- Holds a desk lamp's turning head on its hollow axle, and sets how stiffly the head turns.
- Datum: the nut's lower face, on the swivel's axis.
- The axle's end is M8x1 with a 5.2 mm bore, and comes 4.2 mm up into the nut.
- Below lies a wave washer, 8.2 x 12 mm, that pushes back with 200 N at its working height.
- A cable in a 4.5 mm sleeve leaves through the top. A bought nylon bush guards it there; the bush snaps into a 6.3 mm hole in a 1.5 mm panel and stands 1 mm proud.
- Fittings on the shade swing past above, so nut and bush together must stay under 12 mm.
- The nut is set at assembly with a powered driver until the head drags with 0.5 N m, and must then stay put.
- In plain view, bright metal; 30,000 a year.

A small threaded cap that is always in sight is best turned from bar. Free-cutting brass takes the fine thread cleanly and plates well with chrome.

It is 11.5 mm across, which covers nearly all of the washer, and 8 mm high. With the bush it comes to 9 mm, inside the room allowed. The outside is plain and round, with a 0.8 mm chamfer on top. A collet grips it for setting, so there are no spanner flats to mark.

The M8x1 thread is 5 mm deep in a hole drilled to 6.5 mm. The axle fills just over three full turns, ample for 200 N. The end of the drilled hole leaves the panel that the bush snaps into, with its 6.3 mm hole.

The nut stops wherever the drag is right and not against a shoulder, so thread lock holds it there.

CAD program (OpenSCAD, mm):

```openscad
// Yoke nut. It is run on with a collet driver until the swivel drags with 0.5 N m; the bush snaps into its top.

$fn = 96;

FINE = 1;
BREAK = 0.3;
STUD_D = 8;
// yoke nut
CAP_D = 11.5;
CAP_H = 8;
CAP_EDGE = 0.8;
CAP_TAP = 5;
CAP_DRILL = 6.5;
CAP_HOLE = 6.3;

eps = 0.01;

// A blind hole from z = 0 up, with the drill's point.
module tapped_hole(d, pitch, tap, drill) {
    r = (d - pitch) / 2;
    rotate_extrude()
        polygon([
            [0, -eps],
            [d / 2 + BREAK + eps, -eps],
            [d / 2, BREAK],
            [d / 2, tap],
            [r, tap],
            [r, drill],
            [0, drill + r / tan(59)],
        ]);
}

module nut() {
    difference() {
        rotate_extrude()
            polygon([
                [0, 0],
                [CAP_D / 2 - BREAK, 0],
                [CAP_D / 2, BREAK],
                [CAP_D / 2, CAP_H - CAP_EDGE],
                [CAP_D / 2 - CAP_EDGE, CAP_H],
                [0, CAP_H],
            ]);
        translate([0, 0, -eps])
            cylinder(d = CAP_HOLE, h = CAP_H + 2 * eps);
        tapped_hole(STUD_D, FINE, CAP_TAP, CAP_DRILL);
    }
}

nut();
```
